At each front corner of the deck an upright plate, 3 mm thick, carries a small distance sensor. It stands against the side of a steel tube 30 mm wide that is bolted to the deck. Your part sits on top of that tube, stiffens the plate and hides the sensor's cable.

Take the line where the plate's inner face meets the tube's top as datum. The cable comes up through an 18 mm hole in the tube, 15 mm inward, and leaves through a 12 mm hole in the plate, 16 mm up. The plate rises 58 mm above the tube; expect a 200 N knock at its top. The open end takes a standard push-in plug, 10 mm deep. Everything here is welded and painted. We need 80 a year.

Stiffening a plate and hiding a cable both suggest a closed section, so this is a short piece of square-cut tube, 25 x 30 with a 2 mm wall, in S235 to weld to its neighbours. Sawing and one drilled hole are all it needs.

It lies across the lower tube with one end against the plate. At 30 mm high it backs half of the plate's 58 mm, and the cable hole at 16 mm comes out near its middle. An 18 mm hole in the underside, 15 mm from the plate, meets the one below.

Length is 43 mm. The plug takes the last 10, and the cable hole ends 24 mm from the plate, so 9 mm are left between them and the cable isn't pinched. The knock of 200 N × 58 mm = 11.6 N m goes into welds along the plate and the 30 mm tube.

The part in build123d (millimetres):

```python
"""Riser arm. Its origin is the middle of the end that meets the plate, 15 above the datum line; y runs outward through the plate, z up."""

from functools import cache
from build123d import *

X, Y, Z = Vector(1, 0, 0), Vector(0, 1, 0), Vector(0, 0, 1)
BRACE_WALL = 2
BRACE_R = 3
RISER = (30, 35)
ARM_TUBE = (25, 30)
ARM_TUBE_L = 43
CUT = Mode.SUBTRACT


def push(sketch, axis, span, mode=Mode.ADD):
    """Extrudes a sketch from one end of span to the other."""
    plane, way = {"x": (Plane.YZ, X), "y": (Plane.XZ, Y), "z": (Plane.XY, Z)}[axis]
    extrude(Pos(way * min(span)) * plane.location * sketch, max(span) - min(span), dir=way, mode=mode)


def rounds(axis, span, d, places=((0, 0),), mode=Mode.ADD):
    with BuildSketch() as circles:
        with Locations(*places):
            Circle(d / 2)
    push(circles.sketch, axis, span, mode)


def holes(axis, span, d, places=((0, 0),)):
    rounds(axis, span, d, places, CUT)


def tube(axis, span, w, h, wall, r):
    with BuildSketch() as section:
        RectangleRounded(w, h, r)
        RectangleRounded(w - 2 * wall, h - 2 * wall, r - wall, mode=CUT)
    push(section.sketch, axis, span)


@cache
def make_riser_arm():
    with BuildPart() as arm:
        tube("y", (-ARM_TUBE_L, 0), *ARM_TUBE, BRACE_WALL, BRACE_R)
        holes("z", (-ARM_TUBE[1] / 2, 0), 18, [(0, -RISER[0] / 2)])
    return arm.part


result = make_riser_arm()
```
